Inside a robot's base, cables must be tied down just behind their connectors, so that a tug never reaches the contacts. Design the piece they are tied to; 150 a year. Datum: centre of the connector plate. Two posts with M4 threads stand at (±28, 0) mm and end 30 mm behind that plate. Four 12 mm power cables pass at y = 40, from x = −21 to 30. Five 7 mm signal cables pass at y = −40, from x = −30 to 22. An 8 mm air hose passes at (58, 0) and must stay clear. All cables run square to the plate. Allow for a pull of 100 N on each, with ordinary cable ties. The piece goes in through a 144 mm square window, and the cables rest against it for years.

A flat plate across the two posts puts an edge beside each row of cables, so nothing needs bending. It is laser-cut from 6 mm mild steel: no tooling, and one cut makes outline, slots and holes.

The plate is 88 x 66 mm. Its long edges lie at y = ±33, about 1 mm from the power cables and 3.5 mm from the signal cables. Its ends stop 10 mm short of the air hose. Two slots, 72 x 16 mm, leave an 8 mm strip along each edge. A tie goes through the slot and round strip and cable, at any place along the row.

Five signal cables pulling together put 500 N on one strip. Held at both ends, it sees 500 x 72 / 12 = 3,000 N mm, or 63 MPa, against 235 at yield. The plate's ends, 8 mm wide beside the slot, are weaker. Once tied, the cables' centres lie 3.5 mm outside the edge, and 23.5 mm from where the ends are narrowest. The two ends share 500 x 23.5 = 11,750 N mm, which is 122 MPa. They set the plate's thickness: at 4 mm they would see 275 MPa and yield, 17% over the limit. The connector panel's designer is asked for M4 x 12 screws at this end of the posts, in place of M4 x 10, to keep 6 mm of thread in them. The 18 mm band between the slots has two 4.5 mm holes for the posts. Tumbling breaks the cut edges, which would otherwise wear the jackets, and paint keeps off rust.

The part in build123d (millimetres):

```python
"""Tie bar. Z = 0 is its face on the posts' ends, 30 mm behind the connector plate; Z points away from that plate."""

from build123d import *

CLEARANCE = {3: 3.4, 4: 4.5, 5: 5.5, 6: 6.6, 8: 9, 10: 11, 12: 13.5, 16: 17.5, 20: 22}
TIE_BAR_T = 6  # at 4, the ends beside the slots would yield
TIE_BAR = (88, 66)
TIE_BAR_SLOT = (72, 16)
TIE_BAR_SLOTS = [(0, 17), (0, -17)]
TIE_BAR_POSTS = [(28, 0), (-28, 0)]

with BuildPart() as bar:
    with BuildSketch():
        RectangleRounded(*TIE_BAR, 8)
        with Locations(*TIE_BAR_SLOTS):
            RectangleRounded(*TIE_BAR_SLOT, 4, mode=Mode.SUBTRACT)
        with Locations(*TIE_BAR_POSTS):
            Circle(CLEARANCE[4] / 2, mode=Mode.SUBTRACT)
    extrude(amount=TIE_BAR_T)

result = bar.part
```
